Needed: the pivot for a hose guide that swings 45° each way between two 3 mm steel plates. The plates' outer faces are 120 mm apart and their holes are 16 mm. The guide turns on two plastic bushes of 16.1 mm bore, each 17 mm long and centred 48 mm from the middle. An actuator pushes the guide with up to 3 kN, 15 mm to one side of the middle. The joint is splashed with slurry, hosed daily, and must come apart on site with hand tools. Yearly quantity: 150.

The nearer bush takes 3 × (48 + 15) / 96 = 1.97 kN, and the plate that supports it is 10.5 mm further out. That is 20.7 N·m, and on a 16 mm pin 51 MPa, low for C45. The pin is turned from bar and zinc plated.

The shank is 15.95 mm, which slides into the plates and leaves a running fit in the bushes. A head 22 mm across and 3 mm thick stops it on one side. On the other, a groove 12 mm in diameter and 1.35 mm wide takes a snap-on clip, so the pin comes out without turning a nut. Head and groove are 120.8 mm apart: the 120 mm over the plates plus 0.8 mm of play, so the plates are not squeezed on to the guide. The tip has a 1 mm chamfer for entry.

CAD program (FreeCAD, mm):

```python
"""Guide pin."""

import FreeCAD as App
import Part
from FreeCAD import Vector

LEAD_IN = 0.5
END_PLAY = 0.8
PIN_D = 16
HEAD_Y = 57
HEAD_T = 3


def spin(points):
    """Revolves a half section (radius, z) about the z axis."""
    corners = [Vector(x, 0, z) for x, z in points]
    face = Part.Face(Part.makePolygon(corners + corners[:1]))
    return face.revolve(Vector(0, 0, 0), Vector(0, 0, 1), 360)


def headed_pin(d, grip, groove_d, groove_w, head=3):
    """A pin under a head on z = 0, with the groove of a DIN 6799 clip beyond its grip."""
    r, end = d / 2 - 0.025, -grip - groove_w - 3
    return [
        (0, head),
        (d / 2 + head - LEAD_IN, head),
        (d / 2 + head, head - LEAD_IN),
        (d / 2 + head, 0),
        (r, 0),
        (r, -grip),
        (groove_d / 2, -grip),
        (groove_d / 2, -grip - groove_w),
        (r, -grip - groove_w),
        (r, end + 1),
        (r - 1, end),
        (0, end),
    ]


GUIDE_PIN_GRIP = 2 * (HEAD_Y + HEAD_T) + END_PLAY

pin = spin(headed_pin(PIN_D, GUIDE_PIN_GRIP, 12, 1.35))

result = pin
Part.show(result)
```
